- Housing of a robot vacuum's main brush. It follows the floor and leads dirt to the rear.
- Datum: x from the robot's middle, y forward from its axle, z from the floor; mm.
- Roller: 38 diameter, 146 long, axis y 15, z 19; removed downward. Left bearing 11 × 5, x −86.5 to −81.5.
- Gear case: bolts to face x 83.5 at (y 24.0, z 43.0) and (−10.2, 14.3). Its 25 hub surrounds the roller's axis, inward to x 77.3.
- Motor: 27.7 diameter, above and behind the roller, axis y −8.4, z 46.9, 36.4 between axes; with its terminals from x 83.5 inward to 40.7.
- Pivot: upward-open slots 4.8 wide at y −30, z 16, in walls from x ±102.5 to ±104.8.
- Swing −1.5° to 7°; stops in those walls near y 35, at z 14 and 32.5.
- Suction cuff: 76 × 22 opening, centre z 30, round the deck's end at y −35.
- Snap-on guard below: four hooks, x ±55, y −10 and 40. Its upper face lies at z 4.5 and from y 26 ramps up forward at 23.5°.
- Rearward push 25 N.
- 100,000 a year.

The room between roller and motor sets the tunnel. Its inner radius of 20.3 mm leaves 1.3 mm round the roller. With a 2 mm wall it ends at 22.3 mm, just under the motor, which begins at 36.4 − 13.85 = 22.55 mm.

Behind it, a throat 72 × 18 mm inside slides in the cuff as the deck swings. The left bearing's seat is open below, so the roller tilts out once the guard is off; four loops take the guard's hooks.

Trunnions of 4.4 mm lie in the slots, and a finger on each side works between the stops. With 12.5 N on each pivot, about 20 mm outside the end wall, the 5 mm wide pivot bar sees some 12 MPa. ABS carries that.

At this volume an injection mould pays for one piece with tunnel, throat and pivots together. It parts at the roller's axis, and the outside has draft both ways from there. Slides form the throat and the gear case's screw holes.

The model, in CadQuery:

```python
"""Brush deck."""

import math
import cadquery as cq

SIDES = (1, -1)  # right, left
WALL = 2
DRAFT = 0.6
SHUT_OFF = 3  # lean of an edge along which the halves of a mould shut on each other
CORNER, RIB_ROOT = WALL / 2, 0.7  # radii inside the corners of walls, and at the roots of ribs and small bosses
SMALL_PILOT = 1.75
WHEEL_D = 65
AXLE_Z = WHEEL_D / 2
WELL_IN = 102.5
ROLLER_Y = 15
ROLLER_D = 38
ROLLER_Z = ROLLER_D / 2
DECK_X, DECK_FLOAT, DECK_DROOP, DECK_FOOT, TUNNEL_R = 83.5, 7, 1.5, 4.5, 20.3
DECK_PIVOT_Y, DECK_PIVOT_Z, DECK_PIVOT_D = -30, 16, 4.4  # so low that a push on the ramp lifts the deck, and drag cannot lock it
DECK_STOP_Y, DECK_STOP_Z = 35, 14
THROAT_X = 38
THROAT_END = -35
THROAT_TOP = 41
GUARD_HOOK_X = 55
RAMP_FOOT_Y = 26
RAMP_ANGLE = 23.5
BRUSH_STAGES = [(0.6, 16, 48), (0.8, 12, 31)]
BRUSH_AXES = [sum(m * (a + b) / 2 for m, a, b in BRUSH_STAGES[:k]) for k in range(3)]
BRUSH_LEAN = 130
BRUSH_EARS = [(BRUSH_AXES[-1] - 12.6, s * 22.3) for s in SIDES]


def polar(r, angle, centre=(0, 0)):
    return centre[0] + r * math.cos(math.radians(angle)), centre[1] + r * math.sin(math.radians(angle))


def lean(height, draft=DRAFT):
    return abs(height) * math.tan(math.radians(draft))


def block(x0, x1, y0, y1, z0, z1, draft=DRAFT):
    """The rectangle at z0, extruded to z1 and narrowing by its draft."""
    solid = (
        cq.Workplane("XY", origin=((x0 + x1) / 2, (y0 + y1) / 2, 0))
        .rect(abs(x1 - x0), abs(y1 - y0))
        .extrude(abs(z1 - z0), taper=draft)
    )
    return (solid if z1 > z0 else solid.mirror("XY")).translate((0, 0, z0))


def rod(d, y, z, x0, x1):
    return cq.Workplane("YZ", origin=(x0, y, z)).circle(d / 2).extrude(x1 - x0)


def notch(d, x0, x1, draft=1):
    """A round-ended notch about the roller's axis that opens toward the floor, with draft."""
    flare = d / 2 + lean(ROLLER_Z, draft)
    return (
        cq.Workplane("YZ", origin=(x0, 0, 0))
        .moveTo(ROLLER_Y - d / 2, ROLLER_Z)
        .threePointArc((ROLLER_Y, ROLLER_Z + d / 2), (ROLLER_Y + d / 2, ROLLER_Z))
        .lineTo(ROLLER_Y + flare, 0)
        .lineTo(ROLLER_Y - flare, 0)
        .close()
        .extrude(x1 - x0)
    )


def rounded(room, r=CORNER):
    """A room with the corners at its two ends rounded, but for those of its open mouth below."""
    return room.faces("<X or >X").edges("not <Z").fillet(r)


BRUSH_FRAME = cq.Plane(
    origin=(DECK_X, *polar(BRUSH_AXES[-1], BRUSH_LEAN, (ROLLER_Y, ROLLER_Z))),
    xDir=(0, *polar(-1, BRUSH_LEAN)),
    normal=(1, 0, 0),
)
AXLE_BEARING = (5, 11, 5)
BRUSH_BEARING = (12, 21, 5)
DECK_LUGS = [BRUSH_FRAME.toWorldCoords(p).toTuple()[1:] for p in BRUSH_EARS]
IDLE_BEARING_X = -86.5
TUNNEL_OUT = TUNNEL_R + WALL
GUARD_Z, GUARD_LOOP_Z = DECK_FOOT - WALL, ROLLER_Z - WALL


def tunnel_room():
    room = notch(2 * TUNNEL_R, -90, 90)
    return rounded(room.intersect(block(WALL - DECK_X + 0.1, DECK_X - WALL - 0.1, -50, 80, 0, 50)))


def throat_room():
    z0, z1 = ROLLER_Z + WALL - 0.1, THROAT_TOP - WALL + 0.1
    outline = cq.Sketch().rect(2 * (THROAT_X - WALL + 0.1), z1 - z0).vertices().fillet(1)
    return (
        cq.Workplane(cq.Plane(origin=(0, THROAT_END - 10, (z0 + z1) / 2), xDir=(-1, 0, 0), normal=(0, 1, 0)))
        .placeSketch(outline)
        .extrude(ROLLER_Y - 6 - (THROAT_END - 10), taper=DRAFT)
    )


def deck_lug_holes():
    return cq.Workplane("YZ", origin=(DECK_X - 5, 0, 0)).pushPoints(DECK_LUGS).circle(SMALL_PILOT / 2).extrude(130 - (DECK_X - 5))


def drive_notch():
    return notch(BRUSH_BEARING[1] + 4.4, DECK_X - 6, DECK_X + 4)


def pivot_bar(s, end):
    """Out to x = end; its sides lean, as the parting steps down along them to the trunnion's axis."""
    return block(s * (DECK_X - 8), s * end, DECK_PIVOT_Y - 2.5, DECK_PIVOT_Y + 2.5, ROLLER_Z, DECK_PIVOT_Z - 2.5, SHUT_OFF)


def under_guard(rise):
    """All below the guard's underside and its ramp, raised by `rise`."""
    z, run = GUARD_Z + rise, 30
    return (
        cq.Workplane("YZ", origin=(-100, 0, 0))
        .polyline([(-30, 0), (RAMP_FOOT_Y + run, 0), (RAMP_FOOT_Y + run, z + lean(run, RAMP_ANGLE)), (RAMP_FOOT_Y, z), (-30, z)])
        .close()
        .extrude(200)
    )


front, rear = ROLLER_Y + TUNNEL_OUT, ROLLER_Y - TUNNEL_OUT
reach = DECK_STOP_Y - DECK_PIVOT_Y
finger = DECK_STOP_Z + lean(reach + 1.15, DECK_DROOP), DECK_PIVOT_Z + (AXLE_Z - DECK_PIVOT_Z) / math.cos(math.radians(DECK_FLOAT)) - lean(reach + 1.15, DECK_FLOAT)
low, high = DECK_PIVOT_Z - 2.5, ROLLER_Z + 7


def waisted(x0, x1, y0, y1, low, high, waist=ROLLER_Z):  # drafted both ways
    return block(x0, x1, y0, y1, waist, low).union(block(x0, x1, y0, y1, waist, high))


deck = block(-DECK_X, DECK_X, rear, front, ROLLER_Z, DECK_FOOT)
deck = deck.union(rod(2 * TUNNEL_OUT, ROLLER_Y, ROLLER_Z, -90, 90).intersect(block(-DECK_X, DECK_X, -20, 50, ROLLER_Z, 50)))
deck = deck.union(block(-THROAT_X, THROAT_X, THROAT_END, ROLLER_Y - 2, ROLLER_Z, THROAT_TOP))
# hood of the idle bearing
hood_r = AXLE_BEARING[1] / 2 + 2
deck = deck.union(rod(2 * hood_r, ROLLER_Y, ROLLER_Z, -95, -82).intersect(block(IDLE_BEARING_X - 2.8, -70, -20, 50, ROLLER_Z, 40)))
deck = deck.union(block(IDLE_BEARING_X - 2.8, -82, ROLLER_Y - hood_r, ROLLER_Y + hood_r, ROLLER_Z, DECK_FOOT))
# hollow corners where the throat and the hood meet the tunnel
throat_corners = cq.selectors.BoxSelector((-THROAT_X - 1, rear + 0.5, ROLLER_Z + 1), (THROAT_X + 1, ROLLER_Y - 5, THROAT_TOP - 0.5))
hood_corners = cq.selectors.BoxSelector((-DECK_X - 0.5, ROLLER_Y - hood_r - 0.5, DECK_FOOT + 0.5), (-DECK_X + 0.5, ROLLER_Y + hood_r + 0.5, 30))
deck = deck.edges(throat_corners + hood_corners).fillet(CORNER)
y, z = rear + 0.03, ROLLER_Z + 0.03  # a fillet under the throat, which runs out just inside both faces
deck = deck.union(
    cq.Workplane("YZ", origin=(1 - THROAT_X, 0, 0))
    .moveTo(y, z - 1.5)
    .lineTo(y + 1, z + 1)
    .lineTo(y - 1.5, z)
    .lineTo(y - CORNER, z)
    .threePointArc(polar(CORNER, 45, (y - CORNER, z - CORNER)), (y, z - CORNER))
    .close()
    .extrude(2 * (THROAT_X - 1))
)
for s in SIDES:
    deck = deck.union(waisted(s * (DECK_X - 2.6), s * DECK_X, DECK_PIVOT_Y - 1, rear + 5, low, high))  # arm to the pivot
    deck = deck.union(waisted(s * (THROAT_X - 1.5), s * (DECK_X - 1), DECK_PIVOT_Y - 1.2, DECK_PIVOT_Y + 1.2, low, high))  # brace to the throat
    deck = deck.union(pivot_bar(s, WELL_IN + 1).intersect(waisted(0, s * (WELL_IN - 0.3), -50, 0, low, high, DECK_PIVOT_Z)))
    deck = deck.union(block(s * (DECK_X - 2), s * (WELL_IN - 6), DECK_PIVOT_Y - 1.2, DECK_PIVOT_Y + 1.2, ROLLER_Z, high))
    deck = deck.union(rod(DECK_PIVOT_D, DECK_PIVOT_Y, DECK_PIVOT_Z, s * (WELL_IN - 1), s * (WELL_IN + 2.5)))
    deck = deck.union(waisted(s * (DECK_X - 2), s * (WELL_IN + 2.3), DECK_STOP_Y - 1.2, DECK_STOP_Y + 1.2, *finger))  # finger between the stops
    for t, y in ((1, front), (-1, rear)):  # loops for the guard's hooks
        deck = deck.union(block(s * (GUARD_HOOK_X - 7), s * (GUARD_HOOK_X + 7), y - t, y + t * 5.2, GUARD_LOOP_Z, ROLLER_Z, 0))
        deck = deck.cut(block(s * (GUARD_HOOK_X - 4.5), s * (GUARD_HOOK_X + 4.5), y, y + t * 3, GUARD_LOOP_Z, ROLLER_Z, 0))
# lugs for the gear case
(y0, z0), (y1, z1) = sorted(DECK_LUGS)
deck = deck.union(block(DECK_X - 5.8, DECK_X, y0 - 2.6, rear + 1, ROLLER_Z, z0 - 2.6))
deck = deck.union(block(DECK_X - 5.8, DECK_X + 0.05, y1 - 2.6, y1 + 2.6, z1 - 8, z1 + 2.6))
deck = deck.cut(tunnel_room()).cut(throat_room()).cut(deck_lug_holes()).cut(under_guard(WALL))
idle = notch(AXLE_BEARING[1] + 0.1, -95, -75).intersect(block(IDLE_BEARING_X - 0.7, -60, -20, 50, 0, 30))
deck = deck.cut(rounded(idle, RIB_ROOT)).cut(drive_notch())

result = deck
```
